The upper half of a pool cleaner, with the drive in it, lifts off the dirt tray for emptying. One latch on each side holds the halves together. Take the hinge pin's centre as datum, in mm.

- Pin: 3 across, 100 long, turning in seats of the upper half. Ribs there end 41.4 either side of the middle, and the bay's walls stand at 45.5.
- Catch: a ledge of the tray, with its lower edge 49 below the pin. Its outer face is 21.5 outward and it is 2.5 thick there, with free space behind. Five ramps, 1.6 wide and 10 apart about the middle, stand out 3 from that face; their undersides rise outward from the lower edge at 33 degrees and lead a hook under it.
- The wheels' outer faces are 32 outward; stay inside them.
- Opens and shuts by hand without tools, and swings out 45 degrees.
- Load: when the cleaner is hauled out full of water, one latch may carry 140 N.
- Full sun and chlorinated water. Yearly need: 100,000.

ASA keeps its colour and toughness in sun, and one moulding can be hinge, spring and hook. Two slides core the pin holes.

Two slits from the lower edge free a tongue 67.8 mm wide and 2.6 mm thick in the curved face. It bends from a line 21 mm below the pin, 28 mm above the hook. Clearing the ledge takes 3 mm of bend, a strain of 1.5 x 2.6 x 3 / 28² = 1.5%. The hook is 50 mm wide, has a lead-in, and lies 0.25 mm under the ledge.

The ledge is outward of the pin, so the tray's weight swings the latch inward, further onto its catch. At 140 N the hook's pull acts 6 mm off the tongue's middle and gives about 12 MPa in it. A rib across the tongue's root leads this into two cheeks, 2.8 mm thick at the face and 2.3 mm at the pin, which hold the pin between the ribs and the bay's walls. The cheeks also rest on the ledge's face when the latch is shut.

The same pull bends the tongue outward, off the ledge. With ASA at 2200 MPa, a tongue 2.3 mm thick has a section of 69 mm⁴ and would bend by 140 x 6 x 28² / (2 x 2200 x 69) = 2.2 mm at the hook. That would leave 0.8 mm of its 3 mm grip, too little for a tray full of water. At 2.6 mm the section is 99 mm⁴, so the tongue bends 1.5 mm and keeps 1.5 mm of grip. The extra 0.3 mm is on its outer face, because the ramps stand close behind it. The hand's forces are (2.6 / 2.3)³ = 1.44 times those of the thinner tongue: it frees at up to 36 N and shuts with up to 58 N, a push of the palm, so still by hand.

The part in build123d (millimetres):

```python
"""Latch, built about the centre of its pin: x along the pin, y outward, z up.

SEAM, APRON_Y, APRON_Z, LATCH, SLIT_TOP, PIVOT_Y and PIVOT_Z are measured from the cleaner's middle and from the ground.
"""

import math
from build123d import *

DRAFT = 1
FINE = 0.5  # draft of ribs, bores and deep walls
PLAY = 0.25  # running play of moulded pieces
TIGHT = 0.04  # a pressed piece over its hole
SEAM = 66  # where the white dome meets the black base
APRON_Y, APRON_Z = 141.5, 39  # the ledge that the latch hooks under
RAMP_L = 3
RAMP_ANGLE = 33
LATCH = [(147.1, 34), (147.6, 50), (147.6, 66), (144.5, 81), (135, 93), (118, 97.5)]  # y, z of its face
LATCH_X, LATCH_T, SLIT_X, SLIT_W, SLIT_TOP = 45, 2.6, 34.5, 1.2, 67  # a thinner tongue would bend off the ledge under load
HOOK_X, HOOK_GRIP, LATCH_RIB = 25, 3, (1.4, 9.3)  # shuts with 22 to 58 N on the tongue, and frees at 22 to 36 N
PIVOT_Y = 120
PIVOT_Z = 88
PIVOT_D = 3


def lean(height, draft=DRAFT):
    return height * math.tan(math.radians(draft))


def block(x0, x1, y0, y1, z0, z1, r=0, draft=FINE):
    """A wall, rib or pocket of that size at z0, with corner radius r, that thins toward z1."""
    if draft < 0:
        more = lean(abs(z1 - z0), -draft)
        return block(min(x0, x1) - more, max(x0, x1) + more, min(y0, y1) - more, max(y0, y1) + more, z1, z0, r and r + more, -draft)
    with BuildPart() as part:
        with BuildSketch(Plane(((x0 + x1) / 2, (y0 + y1) / 2, z0), x_dir=(1, 0, 0), z_dir=(0, 0, z1 - z0))):
            RectangleRounded(abs(x1 - x0), abs(y1 - y0), r) if r else Rectangle(abs(x1 - x0), abs(y1 - y0))
        extrude(amount=abs(z1 - z0), taper=draft)
    return part.part.solid()


def latch_line(wall):
    face = Edge.make_spline([(0, y - PIVOT_Y, z - PIVOT_Z) for y, z in LATCH])
    return [(p.Y - wall * t.Z, p.Z + wall * t.Y) for p, t in ((face @ (k / 12), face % (k / 12)) for k in range(13))]


foot, hook, tip, face = LATCH[0][1] - PIVOT_Z, APRON_Z - PLAY - PIVOT_Z, APRON_Y - HOOK_GRIP - PIVOT_Y, LATCH[0][0] - PIVOT_Y
stop, root = APRON_Y + 0.3 - PIVOT_Y, PIVOT_Z - SLIT_TOP - 0.3
with BuildPart() as latch:
    with BuildSketch(Plane.YZ):
        with BuildLine():
            outer, inner = Spline(*latch_line(0)), Spline(*latch_line(LATCH_T))
            Line(outer @ 0, inner @ 0)
            Line(outer @ 1, inner @ 1)
        make_face()
    extrude(amount=LATCH_X + 1, both=True)
    with BuildSketch(Plane.YZ.offset(LATCH_X + 0.5), mode=Mode.PRIVATE) as cheek:  # carries the pin, and rests on the base when shut
        with BuildLine():
            spine = Spline(*latch_line(1)[4:12])
            Polyline(spine @ 1, (-3, 3), (-3.5, -2), (-1, -4), (stop - 6, -14), (stop, SEAM + 1 - PIVOT_Z), (stop, SEAM - 5 - PIVOT_Z), spine @ 0)
        make_face()
    wall = extrude(cheek.sketch, 6, dir=(-1, 0, 0), mode=Mode.PRIVATE) - Rot(-90, 0, 0) * block(2.8 - LATCH_X, LATCH_X - 2.8, -80, 80, face + 2, -10, draft=-FINE)
    add([wall, wall.mirror(Plane.YZ)])
    add(Rot(-90, 0, 0) * block(1 - LATCH_X, LATCH_X - 1, root - LATCH_RIB[0], root, face - 0.5, face - LATCH_RIB[1]))  # leads the tongue's load into the cheeks
    add(Rot(-90, 0, 0) * block(-LATCH_X, LATCH_X, -30, -foot - 0.2, face + 1, -10, 2.5), mode=Mode.INTERSECT)  # draft and round corners
    with BuildSketch(Plane.YZ):  # the hook, with its lead-in
        nose = hook - lean(RAMP_L, RAMP_ANGLE)
        Polygon((face - 1, hook + 0.03), (face - 1, nose - 0.8), (tip - RAMP_L, nose - 0.6), (tip - RAMP_L, nose), (tip, hook - 0.04), align=None)
    extrude(amount=HOOK_X, both=True)
    add([Rot(-90, 0, 0) * block(x - SLIT_W / 2, x + SLIT_W / 2, PIVOT_Z - SLIT_TOP, 5 - foot, face + 1, face - 4, 0.5, -DRAFT) for x in (SLIT_X, -SLIT_X)], mode=Mode.SUBTRACT)
    Cylinder((PIVOT_D - TIGHT) / 2, 2 * LATCH_X + 2, rotation=(0, 90, 0), mode=Mode.SUBTRACT)

result = latch.part
```
